- Core of a rotary duct brush, one at each end of a driven cross shaft.
- Datum: the hub's inner end, on the shaft's axis; outward is positive.
- Shaft: 10 diameter, reaching to 50, with an M4 threaded cross hole at 14.
- An M4 x 30 cap screw (head 7 across) locks the hub there.
- Beside the hub is a fixed bearing cap: a 26 boss reaching to 3, and screw heads within 41 across reaching to 0.7. The hub must shield them from fibres.
- Bristles: 24 bought nylon tufts with 8 mm roots on wire anchors, punched into holes 12 deep. Their tips must sweep about 400 across, and lean outward to reach side walls 250 from the robot's centre; the datum is 40 from that centre.
- Torque: up to 2.1 N m; speed up to 420 rpm.
- Dust, knocks on seams. 400 a year.

The wire anchors must bite and hold, and the hub gets knocked, so it is polypropylene: tough and easy to turn and drill from bar.

The body is 58 mm across and 80 mm long, with a domed outer end. On the dome, holes can point outward and still enter square to the surface. Two rows of six tufts stand nearly upright on the cylinder. Two more lean out by 28° and 52° from the dome, and the outermost row reaches the side walls. The dome's rows are staggered by 30°, which leaves about 2 mm of plastic between neighbouring holes at their bottoms.

A recess 46 mm across and 4.5 mm deep covers the bearing cap's boss and screws, 1.5 mm clear of the boss.

The bore is 10.1 mm, so the hub slides off by hand. The cross screw's head is sunk to 20 mm from the axis, where bristles can't catch it. Its tip passes the shaft into the far side, so both sides carry the torque.

CAD program (FreeCAD, mm):

```python
"""Brush hub."""

import math

import FreeCAD as App
import Part
from FreeCAD import Vector

EDGE = 0.5  # lead-in chamfer
BRUSH_D = 58
BRUSH_L = 82
BRUSH_EDGE = 2
BRUSH_BORE = 10.1
CROSS_HOLE = (4.2, 8, 12)  # drill, counterbore, and depth past the axis
SKIRT, BRUSH_SCREW_Z, BRUSH_SCREW_SEAT = (46, 4.5), 14, 20
DOME_Z = BRUSH_L - BRUSH_D / 2
TUFT_D = 8
TUFT_DEEP = 12
TUFTS = 6
INNER_ROWS = [(28, -6, 12), (39, 5, 12)]  # place along the hub, lean outward, first angle
OUTER_ROWS = [(DOME_Z, 28, 42), (DOME_Z, 52, 12)]


def tuft_places(rows):
    """Where each tuft leaves the hub, and the direction along it."""
    places = []
    for z, lean, first in rows:
        a = math.radians(lean)
        for k in range(TUFTS):
            turn = App.Rotation(Vector(0, 0, 1), first + 360 / TUFTS * k)
            along = turn.multVec(Vector(math.cos(a), 0, math.sin(a)))
            places.append((Vector(0, 0, z) + along * (BRUSH_D / 2), along))
    return places


r, bore = BRUSH_D / 2, BRUSH_BORE / 2

# half section of the hub, turned about Z
top = BRUSH_L - BRUSH_EDGE
top_angle = math.asin((top - DOME_Z) / r)
dome_start = Vector(r, 0, DOME_Z)
dome_mid = Vector(r * math.cos(top_angle / 2), 0, DOME_Z + r * math.sin(top_angle / 2))
dome_end = Vector(r * math.cos(top_angle), 0, top)
dome = Part.Arc(dome_start, dome_mid, dome_end).toShape()
outline = Part.makePolygon([
    dome_end,
    Vector(bore, 0, top),
    Vector(bore, 0, SKIRT[1] + EDGE),
    Vector(bore + EDGE, 0, SKIRT[1]),
    Vector(SKIRT[0] / 2, 0, SKIRT[1]),  # the skirt covers the bearing cap
    Vector(SKIRT[0] / 2, 0, 0),
    Vector(r - BRUSH_EDGE, 0, 0),
    Vector(r, 0, BRUSH_EDGE),
    dome_start,
])
profile = Part.Face(Part.Wire([dome] + outline.Edges))
hub = profile.revolve(Vector(0, 0, 0), Vector(0, 0, 1), 360)

# cross hole, counterbored from the +X side
holes = [
    Part.makeCylinder(CROSS_HOLE[0] / 2, r + CROSS_HOLE[2],
                      Vector(-CROSS_HOLE[2], 0, BRUSH_SCREW_Z), Vector(1, 0, 0)),
    Part.makeCylinder(CROSS_HOLE[1] / 2, r,
                      Vector(BRUSH_SCREW_SEAT, 0, BRUSH_SCREW_Z), Vector(1, 0, 0)),
]

# tuft holes, run out past the surface
for mouth, along in tuft_places(INNER_ROWS + OUTER_ROWS):
    holes.append(Part.makeCylinder(TUFT_D / 2, 2 * TUFT_DEEP, mouth - along * TUFT_DEEP, along))

result = hub.cut(holes)
Part.show(result)
```
